Design the rotating centre of a washing turntable. It centres the deck on a fixed spindle and passes the chain's torque to it. Rollers elsewhere carry the weight. Heights count from the face on which the deck's centre plate sits.

- Centre plate: 6 mm thick, bore 96.3, four M12 screws on a 120 circle. The deck sheet's underside, at +26, needs support in the middle.
- Chain wheel: 6 mm thick, top face at −19, bore 100.3, four M8 screws from below on a 124 circle.
- Spindle: 40 mm, with two 6208 bearings (40 x 80 x 18) 12 mm apart, the lower one starting at −67. Below them is a 50 mm collar for a 50 x 68 x 8 lip seal. The spindle's flange lies at −92.
- A fixed cover at −5 has a 154 mm opening.
- Torque up to 150 N m; chain pull 990 N in a fixed direction.
- Constant spray with detergent. 20 a year.

Every interface is round and shares one axis, so this is a turned part, from hollow 304 bar. The bearing seat, seal seat and deck pilot are cut in one chucking and run true to each other.

The chain pulls in a fixed direction while the hub turns, so the load travels round the outer rings, and they would creep in a loose seat. The bore is therefore 79.98 mm. The bearings sit between a 6 mm shoulder and a circlip groove at −19. The groove lies level with the flange, where the wall is thickest.

The flange is 148 mm across, 3 mm clear of the cover all round, and 19 mm thick. Both screw circles are tapped through it. At 150 N m each M12 carries about 625 N and each M8 about 605 N.

The barrel is 100 mm and centres the chain wheel. A 96 mm pilot centres the deck, and a 90 mm nose reaches +26 to prop the sheet. The seal's seat is 10 mm deep at the lower end.

CAD program (CadQuery, mm):

```python
"""Hub. z = 0 is its lower end; the face from which the brief counts lies at z = 77. The height constants count from the floor."""

import cadquery as cq

M8, M12 = 8, 12  # threads stand at their major diameter

HUB_BEARING = (40, 80, 18)  # 6208
HUB_SEAT = HUB_BEARING[1] - 0.02  # N7
HUB_SEAL = (50, 68, 8)
HUB_Z, HUB_BEARING_Z, HUB_SPACER_L = 85, 95, 12
HUB_NUT_Z = HUB_BEARING_Z + 2 * HUB_BEARING[2] + HUB_SPACER_L
HUB_D, HUB_FLANGE_D, HUB_FLANGE_Z, HUB_PILOT_D, HUB_NOSE_D = 100, 148, 143, 96, 90
HUB_GROOVE = (83.5, 2.65)  # DIN 472, 80
DECK_PCD, SPROCKET_PCD = 120, 124
DECK_Z = 190
DECK_T = 2
SPOKE_H = 20
TRACK_T = 6
SPOKE_Z = DECK_Z - DECK_T - SPOKE_H / 2
TRACK_Z = SPOKE_Z - SPOKE_H / 2 - TRACK_T
HUB_TOP = DECK_Z - DECK_T  # the hub's nose props the middle of the sheet

seal, seat, groove = HUB_SEAL[1] / 2, HUB_SEAT / 2, HUB_GROOVE[0] / 2
shoulder, clip, under, face, top = (z - HUB_Z for z in (HUB_BEARING_Z, HUB_NUT_Z, HUB_FLANGE_Z, TRACK_Z, HUB_TOP))

profile = [
    (seal, 0), (HUB_D / 2, 0), (HUB_D / 2, under), (HUB_FLANGE_D / 2, under), (HUB_FLANGE_D / 2, face), (HUB_PILOT_D / 2, face),
    (HUB_PILOT_D / 2, face + TRACK_T), (HUB_NOSE_D / 2, face + 2 * TRACK_T), (HUB_NOSE_D / 2, top), (seat, top),
    (seat, clip + HUB_GROOVE[1]), (groove, clip + HUB_GROOVE[1]), (groove, clip), (seat, clip),
    (seat, shoulder), (seal, shoulder),
]

hub = (
    cq.Workplane("XZ")
    .polyline(profile)
    .close()
    .revolve(360, (0, 0, 0), (0, 1, 0))
    .faces("<Z or >Z")
    .edges()
    .chamfer(1)
    .edges("%CIRCLE")
    .edges(cq.selectors.RadiusNthSelector(-1))  # the flange's rim
    .chamfer(1)
)

# Tapped holes through the flange, for the deck and the sprocket
result = (
    hub.copyWorkplane(cq.Workplane("XY", origin=(0, 0, face)))
    .polarArray(DECK_PCD / 2, 0, 360, 4)
    .hole(M12)
    .polarArray(SPROCKET_PCD / 2, 45, 360, 4)
    .hole(M8)
)
```
